On a hand exoskeleton, this link joins the base to the rod over a finger and carries the sensor for bending.

Datum: middle of its sideways hub. x across the hand, y toward the fingertip, z up.

- Base slot: 7.4 mm high, 4.2 mm radius. Its ends stop an arm 7 mm wide.
- Sideways shaft: 3.5 mm seat, flat 1.47 mm from the axis toward +x.
- Bend axis: parallel to x, at y = 22, z = 7.9. The rod's hub is 8 mm across and 3.5 thick, centred at x = 2.2.
- The rod, 3.5 mm deep, is stopped here at 85 degrees down and 65 up.
- Bend shaft: 4 mm journal on the −x side, 2.9 mm stub on the other.
- Sensor board on the −x side: 0.8 mm thick, 11 mm round with a 17.4 mm tail. Sensor 2.1 mm high, socket 2.9 mm, leads toward the wrist. A 1.8 mm lid covers it.
- Next chains: 17 mm either side.
- Load: finger friction only.
- 150 a year.

Width is scarce, so the board's tail stands upright and the housing rises 19 mm above the bend axis. With its lid it is 13.5 mm wide, centred on the arm, which leaves 3.5 mm to the next such housing.

The rod turns in a slot 3.9 mm wide, whose shaped ends are the stops at −85 and +65 degrees. Walls on both sides of the slot carry the shaft, 1.6 mm thick by the sensor and 2.65 mm on the far side, so the sensor takes no side load. The bores, 4.05 and 3 mm, are reamed in one line after printing.

The board drops into a pocket of its own outline. A boss in the fork of its tail takes the lid's screw, and the socket's window opens toward the wrist. The hub is 7 mm high with a broached D hole, 0.08 mm tight on the shaft. The top has six shallow grooves.

Sintered PA12 makes slot, pockets and arm in one piece without a mould.

The model, in CadQuery:

```python
"""Sensor housing."""

import math
import cadquery as cq

PLAY = 0.2  # beside printed hubs and sliders
ROOM = 0.15  # round boards and bought parts
LEAD_IN = 0.3
PILOT_D = 1.25
SHORT_SCREW = 6
BEND = (-85, 65)
BORE_D, SEAT_D, FLAT, STUB_BORE_D = 4.05, 3.5, 1.47, 3  # the hub's seat passes through the journal's bore without touching it
SHAFT_TIGHT = 0.08
STUB_L = 2.4
POT_R = 5.5
POT_H = 2.1
POT_TAB_W = 5.6
POT_PAD_X = 6.2
CARRIER_T, CARRIER_L, CARRIER_BACK = 0.8, 17.4, (4, 1.6)  # back edge from the axis: at the sensor, at the tail
CARRIER_SCREW_AT, CARRIER_BOSS_D, CLAMP_GAP = (16.2, 2.6), 3.3, 0.15  # the tail forks round the boss of its lid's screw; the lid's rim stands off, so that the screw clamps the board
SOCKET_AT = (10.8, 4.8)  # middle of the socket's mouth on the carrier
SOCKET_H = 2.9
SOCKET_PITCH = 1
PAD_H = 0.5
LID_T = 1.8
BEARING_WALL = 1.6  # between sensor and hub
SEAM_W = 0.6
SEAM_DEPTH = 0.3
HUB_R = 4
HUB_T = 7
ARM_W, ARM_T, ARM_L = 7, 5.2, 22
HOUSING_W, HOUSING_H, HOUSING_R, HOUSING_FRONT, HOUSING_RISE = 13.5, 19, 6.6, (5.2, 2.7), 7.9
HOUSING_GROOVES, GROOVE_PITCH = 6, 1.4  # across the top
ROD_X = 2.2
ROD_T = 3.5
ROD_HUB_R = 4
POT_DEPTH = CARRIER_T + POT_H + ROOM  # from a carrier's underside to the bearing
SEAT_FACE = CLAMP_GAP - PAD_H
SEAT_DEPTH = POT_DEPTH + BEARING_WALL + PLAY + ROD_T / 2  # from a carrier's underside to the middle of the hub


def polar(r, angle):
    return cq.Vector(r * math.cos(math.radians(angle)), r * math.sin(math.radians(angle)), 0)


def seat(depth):
    """Workplane at a depth from the carrier's underside, on the pivot's axis; its x points up."""
    origin = (ROD_X - SEAT_DEPTH + depth, ARM_L, HOUSING_RISE)
    return cq.Workplane(cq.Plane(origin=origin, xDir=(0, 0, 1), normal=(1, 0, 0)))


def keyhole(radius, length, back):
    """The outline of a carrier board, and of what encloses it."""
    points = [(0, -back[0]), (length, -back[1]), (length, radius), (0, radius), (0, -back[0])]
    return cq.Sketch().circle(radius).polygon(points).clean()


def swing_room(hub_r, bar_t, low, high, width, reach):
    """The slot in which a hub turns; the bar meets its ends at the angles low and high, and the hub goes in midway between them."""
    first, last = polar(bar_t / 2, low - 90), polar(bar_t / 2, high + 90)
    fan = [polar(reach * 1.2, low + (high - low) * k / 4) for k in range(5)]
    middle = (low + high) / 2
    room = (
        cq.Sketch()
        .circle(hub_r + PLAY)
        .polygon([first, first + polar(reach, low), *fan, last + polar(reach, high), last, first])
        .push([polar(reach / 2, middle).toTuple()])
        .rect(reach, 2 * (hub_r + ROOM), middle)
        .reset()
        .clean()
    )
    return (
        cq.Workplane("YZ", origin=(ROD_X, ARM_L, HOUSING_RISE))
        .placeSketch(room)
        .extrude(width / 2, both=True)
    )


def bearing(depth, d, length):
    """Bearings have a lead-in and are reamed after printing."""
    mouth = seat(depth)
    lead_in = cq.Solid.makeCone(d / 2 + LEAD_IN, d / 2, LEAD_IN, mouth.plane.origin, mouth.plane.zDir)
    return mouth.circle(d / 2).extrude(length).union(cq.Workplane(obj=lead_in))


# hub and arm
low, back = -ARM_T / 2, ARM_L - HOUSING_R
housing = cq.Workplane("XY").circle(HUB_R).extrude(HUB_T / 2, both=True)
arm = (
    cq.Workplane("YZ", origin=(-ARM_W / 2, 0, 0))
    .polyline([(0, low), (ARM_L - 3, low), (ARM_L - 1, HOUSING_RISE), (back + 0.5, HOUSING_RISE), (back - 2, -low), (0, -low)])
    .close()
    .extrude(ARM_W)
)
housing = housing.union(arm)

# sensor's housing, grooved across the top
width = HOUSING_W - LID_T - CLAMP_GAP
housing = housing.union(
    seat(SEAT_FACE).placeSketch(keyhole(HOUSING_R, HOUSING_H, HOUSING_FRONT)).extrude(width)
)
housing = housing.cut(
    seat(SEAT_FACE)
    .center(HOUSING_H, (HOUSING_R - HOUSING_FRONT[1]) / 2)
    .rarray(1, GROOVE_PITCH, 1, HOUSING_GROOVES)
    .rect(2 * SEAM_DEPTH, SEAM_W)
    .extrude(width)
)

# pockets for a carrier board with its sensor and socket, and the boss in the fork of its tail
carrier = keyhole(POT_R + ROOM, CARRIER_L + ROOM, [b + ROOM for b in CARRIER_BACK])
housing = housing.cut(seat(SEAT_FACE).placeSketch(carrier).extrude(CARRIER_T - SEAT_FACE))
housing = housing.union(
    seat(CLAMP_GAP).moveTo(*CARRIER_SCREW_AT).circle(CARRIER_BOSS_D / 2).extrude(CARRIER_T - CLAMP_GAP)
)
tab_l = POT_PAD_X + 1.3
pot = (
    cq.Sketch()
    .circle(POT_R + ROOM)
    .push([(tab_l / 2, 0)])
    .rect(tab_l, POT_TAB_W + 2 * ROOM)
    .reset()
    .clean()
)
housing = housing.cut(seat(CARRIER_T).placeSketch(pot).extrude(POT_H + ROOM))
socket_w = (3 + 2) * SOCKET_PITCH
housing = housing.cut(
    seat(SEAT_FACE)
    .center(SOCKET_AT[0], HOUSING_R / 2)
    .rect(socket_w + 4 * ROOM, HOUSING_R + 2)
    .extrude(CARRIER_T - SEAT_FACE + SOCKET_H + ROOM)
)

housing = housing.cut(swing_room(ROD_HUB_R, ROD_T, *BEND, ROD_T + 2 * PLAY, HOUSING_H))

# the two bearings of the sensed pivot, in line, and the pilot for the lid's screw
housing = housing.cut(bearing(POT_DEPTH, BORE_D, BEARING_WALL + 1))
housing = housing.cut(bearing(SEAT_DEPTH + ROD_T / 2 + PLAY, STUB_BORE_D, STUB_L + 1))
housing = housing.cut(
    seat(SEAT_FACE).moveTo(*CARRIER_SCREW_AT).circle(PILOT_D / 2).extrude(SHORT_SCREW)
)

# press fit for a shaft's flatted seat; the flat faces x
hole_r = (SEAT_D - SHAFT_TIGHT) / 2
half_flat = math.sqrt(hole_r**2 - FLAT**2)
housing = housing.cut(
    cq.Workplane("XY")
    .moveTo(FLAT, half_flat)
    .threePointArc((-hole_r, 0), (FLAT, -half_flat))
    .close()
    .extrude(HUB_T / 2, both=True)
)
for way in (1, -1):
    lead_in = cq.Solid.makeCone(
        SEAT_D / 2 + 0.1 - LEAD_IN,
        SEAT_D / 2 + 0.1,
        LEAD_IN,
        cq.Vector(0, 0, way * (HUB_T / 2 - LEAD_IN)),
        cq.Vector(0, 0, way),
    )
    housing = housing.cut(cq.Workplane(obj=lead_in))

result = housing
```
